In a walking-aid exoskeleton, a sliding frame arm runs in a plastic liner inside an aluminium channel, and this part presses on the liner's flat back to take out the play; 10,000 are needed a year. Measured from its centre, four M3 set screws with 2 mm flat tips push on it at ±9 mm along the arm and ±7 mm across. A fixed 3 mm screw passes through 11 mm inboard on the line of the arm, the channel ends 18 mm outboard, and the arm's end can come within 26 mm inboard, or within 16 mm above and below its middle 10.6 mm. The recess is 19.4 mm high and 2.0 mm deep, of which 0.5 mm must remain for adjustment. The arm twists with up to 25 N m, which can load one pair of screws with 1.5 kN.

The part has to spread four small screw tips over a soft liner. Each loaded tip carries about 750 N on 3.1 mm², or about 240 MPa. That would sink into a plastic plate, while 5052-H32 sheet, which yields at about 190 MPa, takes only a shallow dent, since the metal round the tip supports it. The recess less the adjustment leaves 1.5 mm, so I use 1.5 mm sheet.

The plate is 34 × 19 mm. It ends 1 mm short of the channel's end, and at the widest setting only 1 mm of its inboard edge stands past the arm's shortened upper and lower parts. Its 19 mm keep 0.2 mm free above and below.

The fixed screw needs one hole, but I punch two, at ±11 mm. The plate then fits the left or right arm either way round. At 3.4 mm they leave 0.2 mm round the screw, so the gib moves freely as it is set. The outline with its 1.5 mm corners and both holes come from one stroke of a compound die.

CAD program (OpenSCAD, mm):

```openscad
// Gib. Behind the liner, where the arm always lies.

$fn = 96;

GIB_Y = 59;
GIB_L = 34;
GIB_H = 19;
GIB_T = 1.5;
STOP_Y = 48;

eps = 0.01;

module slab(width, height, radius) {
    offset(r = radius)
        square([width - 2 * radius, height - 2 * radius], center = true);
}

module gib_holes() {
    for (way = [-1, 1])
        translate([way * (GIB_Y - STOP_Y), 0, -eps])
            cylinder(d = 3.4, h = GIB_T + 2 * eps);
}

difference() {
    linear_extrude(height = GIB_T)
        slab(GIB_L, GIB_H, 1.5);
    gib_holes();
}
```
